We need the base of a robot stand, 500 a year. It lies on concrete and is held by four M16 anchors, whose places you choose.

Measured from its middle, four 40 mm square posts stand on it at ±220 and ±195 mm. Walls of 3 mm sheet join the posts, 5 mm inside their outer faces. Posts and walls are welded on. The anchors' washers are 30 mm across and must sit inside the walls, clear of the posts.

In a sudden stop the arm above tips the stand with up to 2,500 N m, in any direction. The hall is dry. Fitters handle the piece by hand. Keep it within 600 × 550 mm.

The plate has to spread the posts' pull to the anchors. I make it 480 × 430 mm, flush with the posts' outer faces, in 10 mm S235, which welds well and is cut by laser in one go.

The anchor holes are Ø18 at ±176 and ±156 mm. That leaves about 15 mm between washer and post, yet keeps the anchors wide apart. The worst case is tipping over a corner, where one anchor takes the pull across the 470 mm diagonal: 2,500 / 0.47 = 5.3 kN. The anchor lies 31 mm from the post's corner, so the plate sees about 164 N m there. Over a strip 61 mm wide that is 160 MPa, about two thirds of the yield strength.

The middle carries nothing, so a 280 × 230 mm opening takes out 5 kg. Its corners have R30.

Two Ø6.6 holes at ±170 mm hold the plate down while its edges get a 0.5 mm chamfer, for hands and for the powder coat.

CAD program (FreeCAD, mm):

```python
"""Floor plate."""

import FreeCAD as App
import Part
from FreeCAD import Vector

STAND = dict(x=480, y=430, base=10, post=40)
EDGE_BREAK = 0.5  # round both faces of the plate
CLEAR = {3: 3.4, 4: 4.5, 5: 5.5, 6: 6.6, 8: 9, 10: 11, 12: 13.5, 16: 17.5}


def holes(d, spots):
    """A pattern that is drilled through the plate."""
    return [Part.makeCylinder(d / 2, STAND["base"], Vector(x, y, 0)) for x, y in spots]


def bolt_holes(size, spots):
    return holes(CLEAR[size], spots)


POST_SPOTS = [(x * (STAND["x"] - STAND["post"]) / 2, y * (STAND["y"] - STAND["post"]) / 2) for x in (1, -1) for y in (1, -1)]
ANCHOR_D, ANCHOR_SPOTS = 18, [(0.8 * x, 0.8 * y) for x, y in POST_SPOTS]  # for four M16 anchors
FIXTURE_SPOTS = [(side * 170, 0) for side in (1, -1)]  # the floor plate is screwed down here to be chamfered


def rounded_block(x, y, radius):
    """A centred block as thick as the plate, with rounded upright edges."""
    block = Part.makeBox(x, y, STAND["base"], Vector(-x / 2, -y / 2, 0))
    return block.makeFillet(radius, [e for e in block.Edges if e.BoundBox.ZLength > 1])


def open_edges(plate):
    """The rims of both faces, without the bolt holes, which washers cover."""
    return [e for e in plate.Edges if e.BoundBox.ZLength < 0.01 and len(e.Vertexes) == 2]


piece = rounded_block(STAND["x"], STAND["y"], 6)
piece = piece.cut([rounded_block(STAND["x"] - 200, STAND["y"] - 200, 30)] + holes(ANCHOR_D, ANCHOR_SPOTS))
piece = piece.makeChamfer(EDGE_BREAK, open_edges(piece))
piece = piece.cut(bolt_holes(6, FIXTURE_SPOTS))

result = piece
Part.show(result)
```
